- Lies loose in a robot's food compartment, catches a litre of spilled soup, and lifts out for washing.
- Compartment, measured from its mouth: 286 mm wide there, 274 mm at 338 mm depth, 346 mm deep in all. Floor corners have a radius of 17 mm at the mouth and 11 mm at the back.
- The compartment's floor rises 1° toward the back.
- Two rubber stops, 10 mm across and 3 mm high, stand on that floor 80 mm either side of the middle, 11 mm behind the mouth. The tray must not slide out when the robot brakes.
- Carries 10 kg of bags. Spills should run away from the door.
- 6,000 a year.

Soup should collect at the back, yet the floor rises that way, so the tray has to tip itself. Ribs under it taper by 2°, from about 12 mm high ahead to 1.5 mm behind, and leave the tray falling 1° backward. They are 1.5 mm thick, five lengthwise and four across, and carry the bags at short spans.

With a 17 mm rim the spill stands 17 mm deep at the back and 11 mm at the front: 14 mm over 331 × 269 mm is about 1.2 litres. In plan the tray narrows from 282 to 270 mm, so it keeps 2 mm of play each side all the way in. With the tray's front edge 2 mm behind the mouth, the first cross rib drops just behind the rubber stops. Lifting the whole tray by a little over 3 mm frees it, and it has to stay lifted until the last cross rib has passed them.

Polypropylene takes hot washing and grease. Walls of 2.5 mm, sides leaning 3° and a rounded floor let it leave a straight two-part mould and wipe clean.

The part in build123d (millimetres):

```python
"""Drip tray. It holds a spill of 1.2 litres, and lifts out to be washed. Its ribs stand on the compartment's rising floor, and tip its own floor toward the back.
Its front edge, at y = 0, lies 2 mm behind the compartment's mouth."""

import math
from itertools import pairwise
from build123d import *

DRAFT = 1  # degrees
DEEP_DRAFT = 0.6  # degrees, on long faces
DRIP_W = (282, 270)  # of a drip tray, ahead and behind
DRIP_L = 336
DRIP_RIM = 17  # over its floor
DRIP_WALL = 2.5
DRIP_R = (12, 6)  # of its corners, and round its floor
DRIP_FALL = 1  # degrees, toward the back
DRIP_HEEL = 1  # where the ribs' taper would arrive at the tray's back edge; they end before it, 1.5 mm high
DRIP_RIB = 1.5
DRIP_RIB_X = (-110, -55, 0, 55, 110)
DRIP_RIB_Y = (15, 120, 225, 320)  # behind its front edge


def tan(degrees):
    return math.tan(math.radians(degrees))


DRIP_TOE = DRIP_HEEL + DRIP_L * tan(DRAFT + DRIP_FALL)


def level(z):
    return Plane.XY.offset(z)


def patch(u0, u1, v0, v1, radius=0):
    """A rectangle between its edges."""
    with BuildSketch() as sketch:
        with Locations(((u0 + u1) / 2, (v0 + v1) / 2)):
            Rectangle(abs(u1 - u0), abs(v1 - v0))
        if radius:
            fillet(sketch.vertices(), radius)
    return sketch.sketch


def outline(*corners):
    """A polygon; a third number rounds that corner."""
    turn = sum(a[0] * b[1] - a[1] * b[0] for a, b in pairwise((*corners, corners[0])))
    with BuildSketch() as sketch:
        Polygon(*[c[:2] for c in corners][:: 1 if turn > 0 else -1], align=None)
        for corner in corners:
            if len(corner) > 2:
                fillet(sketch.vertices().sort_by_distance((*corner[:2], 0))[0], corner[2])
    return sketch.sketch


def drip_room(wall):
    """What lies so far under a drip tray's skin. Its front edge is at y = 0, the underside of its floor at z = 0."""
    (ahead, behind), (corner, floor), top = [w / 2 - wall for w in DRIP_W], [r - wall for r in DRIP_R], DRIP_WALL + DRIP_RIM
    rim = outline((-ahead, wall, corner), (ahead, wall, corner), (behind, DRIP_L - wall, corner), (-behind, DRIP_L - wall, corner))
    with BuildPart() as part:
        extrude(-(level(top) * rim).face(), amount=top - wall, taper=3 * DRAFT)
        fillet(part.faces().sort_by(Axis.Z)[0].edges(), floor)
    return part.part


half, (first, *_, last) = DRIP_RIB / 2, DRIP_RIB_Y
strips = [patch(x - half, x + half, first - half, last + half) for x in DRIP_RIB_X]
strips += [patch(DRIP_RIB_X[0] - 10, DRIP_RIB_X[-1] + 10, y - half, y + half) for y in DRIP_RIB_Y]
with BuildPart() as part:
    for strip in strips:
        extrude(-strip.face(), amount=DRIP_TOE, taper=DEEP_DRAFT)
    split(bisect_by=Plane((0, 0, -DRIP_TOE), z_dir=(0, -tan(DRAFT + DRIP_FALL), 1)))
    add(drip_room(0))
    add(drip_room(DRIP_WALL), mode=Mode.SUBTRACT)

result = part.part
```
